- Job: stiffen the 3 mm mild steel shelf on which a breaker's poles stand. There is one bar under each row of two pole bolts, so six a breaker and 12,000 a year.
- Along the row, x counts from the pole's axis. M10 bolts with 20 mm washers come up from below at x -70 and 54.
- The shelf hangs between two folds, which carry it. The rear one has its inner face at x -85 and an inside radius of 3 mm; the front one begins at x 88.8.
- A side wall stands 16 mm from the centre line of the outermost rows.
- In a short circuit each pole is pushed sideways with 1,640 N, 309 mm above the shelf. Its two rows are 88 mm apart, so each bolt pulls up with 1,640 x 309 / 88 / 2 = 2,880 N.
- Indoors, dusty, sometimes damp.

The bolts' pull has to reach the shelf's folds, because 3 mm sheet between them would bend. A length of S235 flat bar, 30 x 10 mm, does this with two sawn ends and two 11 mm holes. It is welded under the shelf and coated with the frame.

The front bolt is the harder case. The front fold takes 2,880 x (15 + 139) / 174 = 2,550 N at 35 mm from that bolt, or 89 N m. Alone, the bar has 19 x 10² / 6 = 317 mm³ beside the hole and would see 280 MPa, more than S235's yield of 235. Welded so that the shelf bends with it, the section is 13 mm deep and has 535 mm³: 166 MPa.

The bar is 170 mm long, from x -82 to 88. That keeps it on the flat of the shelf, clear of the rear fold's radius. Its 30 mm width leaves 1 mm to the side wall.

CAD program (OpenSCAD, mm):

```openscad
// Shelf bar.

$fn = 96;

CLEAR = 11;  // clearance hole for M10
SHELF_BAR_X = [-82, 88];  // under the poles' bolts
SHELF_BAR_W = 30;
SHELF_BAR_T = 10;
FOOT_BOLTS_X = [-70, 54];
eps = 0.1;

// A hole right through the bar.
module bore(diameter, place = [0, 0, 0]) {
    translate(place)
        cylinder(d = diameter, h = SHELF_BAR_T + 2 * eps, center = true);
}

module bar() {
    difference() {
        translate([(SHELF_BAR_X[0] + SHELF_BAR_X[1]) / 2, 0, 0])
            cube([SHELF_BAR_X[1] - SHELF_BAR_X[0], SHELF_BAR_W, SHELF_BAR_T], center = true);
        for (x = FOOT_BOLTS_X)
            bore(CLEAR, [x, 0, 0]);
    }
}

bar();
```
